Operators lead a robot by a handle on its tool head and press keys at the handle's end. It turns with the head round the arm's last link.

Datum: a point on the head's flat side; "down" is along the arm, away from the tool.
- The flat runs from 13.5 mm down to 25 mm up. Two M4 screws come through it from inside, 9 mm either side of the datum, and stand out 6 mm. A Ø8 cable hole lies between them.
- A foam frame seals the joint: 34 mm across, 20 high, 3 wide, 3 thick.
- Below the flat, the head and link are round and stand up to 8 mm proud of it.
- The keypad's rim is a ring, Ø48 outside and Ø45 inside, 8 mm high. Its round board, Ø44.6, needs a seat 2.7 mm above the rim's foot.
- Room: 85 mm out from the flat, keypad rim included; 95 down; 25 up.
- Hand force: 50 N at the keys, any direction.
- Indoors, splashes, painted. 200 a year.

A hand has to close round it and a cable has to run through it, so the handle is a hollow curved grip with a 3 mm wall. That shape would need sliding cores in a mould. At 200 a year I print it in PA12 powder, then sand and paint it.

The grip leaves the flat, leans outward as it runs down, and grows from 33 x 30 mm to a round end of Ø48 that matches the keypad's rim. That end is tilted by 37°, and the gap to the link opens to about 20 mm there for fingers. A raised ring of Ø44.5 carries the board and centres the rim.

The screws are pulled hardest when 50 N at the keys acts down and inward, 78 mm from the sole's lower edge, and levers on it. The screws sit 13.3 mm above that edge, so each takes 50 x 78 / 13.3 / 2 = 147 N. Printed threads would wear, so Ø10 bosses hold metal inserts 8 mm long. A 2 mm groove squeezes the foam by a third.

CAD program (FreeCAD, mm):

```python
"""Handle. The origin is on the last link's axis, and Z runs up toward the tool. The brief's datum is at (0, -33, 218), and -Y points out from the flat."""

import math
import FreeCAD as App
import Part
from FreeCAD import Vector

PRINT_PLAY = 0.25  # a side, where a printed piece is glued in
GASKET_ROOM = 2
GASKET_PLAY = 0.2
HEAD_FLAT = 33
HEAD_FLAT_Z = 204.5
HANDLE_SCREW_X = 9
HANDLE_SCREW_Z = 218
HANDLE_CABLE_D = 8
INSERT_D, INSERT_L, HANDLE_GASKET = 5, 8, (34, 20, 3)  # the gasket's width, height and web
HEEL_W, HEEL_Z, HEEL_TOP, HEEL_R, HEEL_EDGE_R, SOLE_T = 37, (222, 238.5), 67, 10, (1.2, 2.5), 8
GRIP = ((50.5, 223, 0, 33, 30, 9), (57, 205, 10, 33, 32, 13), (64, 186, 21, 37, 37, 17.5), (72, 168, 30, 43, 43, 21), (80, 153, 37, 48, 48, 23.8))  # out, z, tilt, width, height, corner
GRIP_WALL = 3
BEZEL_BORE = 45
BEZEL_SPIGOT_L = 2.7

OUT = Vector(0, -1, 0)
BARREL = App.Rotation(Vector(1, 0, 0), 90)  # turns Z out from the flat, along -Y, and Y up


def rounded_rectangle(width, height, radius):
    """A wire in XY, centred on the origin."""
    x, y, r = width / 2, height / 2, radius
    k = r * (1 - math.sqrt(0.5))  # from a side to the middle of the corner's arc
    curves = [
        Part.LineSegment(Vector(r - x, -y, 0), Vector(x - r, -y, 0)),
        Part.Arc(Vector(x - r, -y, 0), Vector(x - k, k - y, 0), Vector(x, r - y, 0)),
        Part.LineSegment(Vector(x, r - y, 0), Vector(x, y - r, 0)),
        Part.Arc(Vector(x, y - r, 0), Vector(x - k, y - k, 0), Vector(x - r, y, 0)),
        Part.LineSegment(Vector(x - r, y, 0), Vector(r - x, y, 0)),
        Part.Arc(Vector(r - x, y, 0), Vector(k - x, y - k, 0), Vector(-x, y - r, 0)),
        Part.LineSegment(Vector(-x, y - r, 0), Vector(-x, r - y, 0)),
        Part.Arc(Vector(-x, r - y, 0), Vector(k - x, k - y, 0), Vector(r - x, -y, 0)),
    ]
    return Part.Wire([c.toShape() for c in curves])


def block(depth, z, height, radius):
    """A block out from the flat, with its two outer upright edges rounded."""
    y = -HEAD_FLAT - depth
    box = Part.makeBox(HEEL_W, depth, height, Vector(-HEEL_W / 2, y, z))
    edges = [e for e in box.Edges if abs(e.CenterOfMass.y - y) < 1e-4 and abs(e.CenterOfMass.x) > HEEL_W / 2 - 1e-4
             and abs(e.CenterOfMass.z - z - height / 2) < 1e-4]
    return box.makeFillet(radius, edges)


SOLE = App.Placement(Vector(0, -HEAD_FLAT, HANDLE_SCREW_Z), BARREL)
HANDLE_SCREWS = [SOLE.multVec(Vector(s * HANDLE_SCREW_X, 0, 0)) for s in (1, -1)]


def grip_place(row):
    """A section of the grip; its Z looks toward the keypad."""
    return App.Placement(Vector(0, -row[0], row[1]), App.Rotation(Vector(1, 0, 0), 180 - row[2]))


def grip_sections(rows, wall=0):
    wires = []
    for row in rows:
        section = rounded_rectangle(row[3] - 2 * wall, row[4] - 2 * wall, row[5] - wall)
        wires.append(section.transformed(grip_place(row).toMatrix()))
    return wires


KEYPAD_SEAT = grip_place(GRIP[-1])


def handle_groove(play=0):
    width, height, web = HANDLE_GASKET
    outer = rounded_rectangle(width + 2 * play, height + 2 * play, 2 * web + play)
    inner = rounded_rectangle(width - 2 * (web + play), height - 2 * (web + play), web - play)
    depth = Vector(0, 0, GASKET_ROOM)
    return Part.Face(outer).extrude(depth).cut(Part.Face(inner).extrude(depth))


handle = block(HEEL_TOP - HEAD_FLAT, HEEL_Z[0], HEEL_Z[1] - HEEL_Z[0], HEEL_R)
for z, radius in zip(HEEL_Z, HEEL_EDGE_R):
    edges = [e for e in handle.Edges if abs(e.CenterOfMass.z - z) < 1e-4 and e.CenterOfMass.y < -HEAD_FLAT - 1]
    handle = handle.makeFillet(radius, edges)

sole = block(SOLE_T, HEAD_FLAT_Z + 0.2, sum(HEEL_Z) / 2 - HEAD_FLAT_Z, HEEL_EDGE_R[0])
handle = handle.fuse(sole).removeSplitter()

handle = handle.fuse(Part.makeLoft(grip_sections(GRIP), True, False, False, 8)).removeSplitter()
handle = handle.cut(Part.makeLoft(grip_sections(GRIP, GRIP_WALL), True, False, False, 8))

spigot_l = BEZEL_SPIGOT_L + 2
spigot = Part.makeCylinder(BEZEL_BORE / 2 - PRINT_PLAY, spigot_l, Vector(0, 0, -2))
spigot = spigot.cut(Part.makeCylinder((BEZEL_BORE - 6) / 2, spigot_l, Vector(0, 0, -2)))
handle = handle.fuse(spigot.transformed(KEYPAD_SEAT.toMatrix())).removeSplitter()

for place in HANDLE_SCREWS:  # bosses round the inserts
    handle = handle.fuse(Part.makeCylinder(INSERT_D, INSERT_L + 3, place, OUT)).removeSplitter()

handle = handle.cut(handle_groove(GASKET_PLAY).transformed(SOLE.toMatrix()))

handle = handle.cut(Part.makeCylinder((HANDLE_CABLE_D - 0.5) / 2, 2 * SOLE_T, SOLE.Base, OUT))
for place in HANDLE_SCREWS:
    handle = handle.cut(Part.makeCylinder(INSERT_D / 2, INSERT_L + 2, place, OUT))

result = handle.removeSplitter()
Part.show(result)
```
